We need the tail floor of a driverless cart, 60 a year. Datum: midway between the drive wheels; the tail lies toward −y. The deck joins a steel cross wall at y −107 and a steel skirt whose inner face runs 6 mm inside the line (±248, −107), (±248, −286), (±222, −315), (±37, −368).

Below: castors at (±185, −260), M6 on a 54 mm square, 785 N each; they must earth the chassis.

Above, a sensor with M3 threads in its base at (60, −338) and (60, −347) and, all M5:
- battery: x ±129, y −160, −268
- contactors: x 160, 220, y −152, −206
- precharge unit: x 147, 223, y −258
- fuse, splitter: x −165, −212, y −137, −213
- tail bracket: x ±20, y −344

A cable drops through a 12 mm grommet at (0, −312). Dry hall.

Castors push from below while the battery and switchgear stand on top, so the deck should carry all its own threads and stay flat. I use 6 mm S235, laser-cut and tapped, and weld it to the wall and skirt, which are steel too.

Six millimetres gives M6 six turns and M5 seven and a half. A 3 mm sheet would need nuts, and these would stand up among the electrical units. The castor screws go into bare threads, which also lead static charge from the chassis to the castors.

The outline follows the skirt's inner face, with 3 mm radii at the creases to sit in its bends. It needs no folds of its own, because the skirt stiffens its rim. The sensor gets plain 3.4 mm holes and the cable a 12 mm hole for its grommet.

The part in CadQuery (millimetres):

```python
"""Rear deck."""

import cadquery as cq

NOSE, FACET, FLANK = (37, -368), (222, -315), (248, -286)  # the corners of the line that the skirt follows, in plan
SKIRT_INSET = 3
SKIRT_T = 3
DECK_T = 6
BAY_Y = 107
LIGHT_HOLE = 12
CASTORS = [(x, y) for y in (-260, 260) for x in (-185, 185)]  # as far out as they can swivel inside the skirt
CASTOR_HOLES = 54
CASTOR_SCREWS = [(x + u * CASTOR_HOLES / 2, y + v * CASTOR_HOLES / 2) for x, y in CASTORS for u in (-1, 1) for v in (-1, 1)]
TAIL_DROP_AT = (0, 312)
DOCK_SCREWS = [(0, -357), (0, -348)]
TAIL_SENSOR_AT = (60, 10)
BATTERY_Y = 214
CASE_SCREWS = [(x, BATTERY_Y + v) for x in (-129, 129) for v in (-54, 54)]
CONTACTORS, CONTACTOR_SCREW = [(-190, 152), (-190, 206)], 30
FUSE_AT, SPLITTER_AT, PRECHARGE_AT, POWER_SCREW = (165, 175), (212, 175), (-185, 258), 38
TAIL_FOOT = [(-20, 344), (20, 344)]
THROUGH = {3: 3.4, 4: 4.5, 5: 5.5, 6: 6.6, 8: 9}  # ISO 273 medium
SIDES = (-1, 1)


def plan(end):
    """The line round one end of the body, from its left flank to its right one."""
    half = [NOSE, FACET, FLANK, (FLANK[0], -end)]
    return [(-x, y) for x, y in half[::-1]] + half


def turned_round(points):
    return [(-x, -y) for x, y in points]


def spread(at, points):
    return [(at[0] + u, at[1] + v) for u, v in points]


def both(points):
    return [(s * x, y) for s in SIDES for x, y in points]


def deck(cuts):
    inset = SKIRT_INSET + SKIRT_T
    plate = (
        cq.Workplane("XY")
        .polyline(plan(BAY_Y - inset))  # the inset brings the straight edge back to BAY_Y
        .close()
        .offset2D(-inset)
        .extrude(DECK_T)
        .edges("|Z and (not >Y)")
        .fillet(SKIRT_T)
    )
    for d, points in [(6, [p for p in CASTOR_SCREWS if p[1] < 0]), *cuts]:
        plate = plate.faces(">Z").workplane(origin=(0, 0, 0)).pushPoints(points).hole(d)
    return plate


CONTACTOR_SCREWS = [(x + s * CONTACTOR_SCREW, y) for x, y in CONTACTORS for s in SIDES]
POWER_SCREWS = [(x, y + s * POWER_SCREW) for x, y in (FUSE_AT, SPLITTER_AT) for s in SIDES] + spread(PRECHARGE_AT, both([(POWER_SCREW, 0)]))
TAIL_SENSOR_SCREWS = spread(TAIL_SENSOR_AT, DOCK_SCREWS)


def make_rear_deck():
    return deck([
        (5, turned_round(CASE_SCREWS + CONTACTOR_SCREWS + POWER_SCREWS + TAIL_FOOT)),
        (THROUGH[3], TAIL_SENSOR_SCREWS),
        (LIGHT_HOLE, turned_round([TAIL_DROP_AT])),
    ])


result = make_rear_deck()
```
